- Carries the exhaust silencer of an air-driven pump: it leads air from the valve to a porous disc and holds the cup that keeps the disc in place.
- Datum: the valve's side face, measured outwards. The port there is G1/4 for a 12 mm stud, with a 14.2 mm bore in its first 4.5 mm. An O-ring of 11x2 mm seals in that bore.
- The disc is 30 mm across and 3 mm thick. The cup has an M33x2 inside thread for a 12 mm stud. With its rim at 6 mm, it holds the disc's outer face at 24.5 mm. It is open to 24 mm diameter behind the disc.
- Dry air arrives in bursts through a 5 mm passage. If the disc clogs, 5 bar can build up behind it.
- Acid fumes surround it. No metal.
- A pump head of 102 mm radius has its axis 124 mm from this port's axis.
- Two per pump, 600 a year.

Each burst of air has to slow down before it meets the disc. The 5 mm bore therefore opens into a room 24 mm wide and 15.5 mm deep, with 23 times its area. The part is turned from PP, which suits dry air and acid fumes.

On the valve side, the relief of the G1/4 thread is also the O-ring's groove. It is 10.96 mm across, so in the 14.2 mm bore the 2 mm cord is squeezed by 0.38 mm, or 19 percent. A 14 mm land behind the ring leaves only 0.1 mm a side, which keeps it from being pushed out.

On the other side, a 29 mm nose passes through the cup's thread and ends at 21.5 mm. That leaves exactly the disc's 3 mm, so the cup, screwed home, holds the disc by its edge.

If the disc clogs, the air can also get between it and the nose, as nothing seals them, and push on its whole 30 mm face: 707 mm² x 0.5 MPa = 353 N pulls on the cup. The same air presses back on the nose around the 24 mm room, so the weakest section, at the relief of the M33 thread, carries only 452 mm² x 0.5 MPa = 226 N. It has 245 mm² and sees 0.9 MPa.

The flange is 39 mm across, which clears the pump head by 2.5 mm.

CAD program (CadQuery, mm):

```python
"""Muffler base."""

from math import copysign
import cadquery as cq

# threads: diameter, pitch
M33 = (33, 2)
EDGE = 0.5
G14, AIR_STUD, AIRWAY_D = (13.16, 1.337), 12, 5
BACKUP_D, BACKUP_L = 14, 1.5  # a land behind the ring
NECK_W = 4.5
MUFFLER_D = 39
MUFFLER_BASE = 6
MUFFLER_STUD = 12
PLENUM_D = 24
POROUS_D, POROUS_T, POROUS_SEAT = 30, 3, 18.5
MUFFLER_NOSE, MUFFLER_TIP = MUFFLER_BASE + MUFFLER_STUD, MUFFLER_BASE + POROUS_SEAT - POROUS_T


def relief(thread):
    """Width and depth of the groove in which an outside thread ends."""
    _, pitch = thread
    return min(round(2 * pitch), NECK_W), round(0.8 * pitch, 1)


def stud(thread, tip, shoulder=0):
    """Outline (radius, z) of an outside thread, from its chamfered tip to its relief."""
    (width, depth), r, way = relief(thread), thread[0] / 2, 1 if shoulder > tip else -1
    neck = shoulder - way * width
    return [(r - depth, tip), (r, tip + way * depth), (r, neck), (r - depth, neck), (r - depth, shoulder)]


def drum(d, z0, z1, edge=EDGE):
    """Outline of a cylinder whose edge at z1 is broken."""
    return [(d / 2, z0), (d / 2, z1 - copysign(edge, z1 - z0)), (d / 2 - edge, z1)]


def section(outline, bore=0):
    """The half section between an outline and a bore, to be revolved."""
    points = [(bore / 2, outline[0][1]), *outline, (bore / 2, outline[-1][1])]
    return cq.Workplane("XZ").polyline(points).close()


PORT_STUD = [*stud(G14, -AIR_STUD, -BACKUP_L), (BACKUP_D / 2, -BACKUP_L), (BACKUP_D / 2, 0)]
MUFFLER_FOOT = [*PORT_STUD, *drum(MUFFLER_D, 0, MUFFLER_BASE), *stud(M33, MUFFLER_NOSE, MUFFLER_BASE)[::-1],
                *drum(POROUS_D - 1, MUFFLER_NOSE, MUFFLER_TIP)]

base = (
    section(MUFFLER_FOOT, AIRWAY_D)
    .revolve(360, (0, 0, 0), (0, 1, 0))
    .faces(">Z")
    .workplane(origin=(0, 0, MUFFLER_TIP))
    .hole(PLENUM_D, MUFFLER_TIP - MUFFLER_BASE)
)

result = base
```
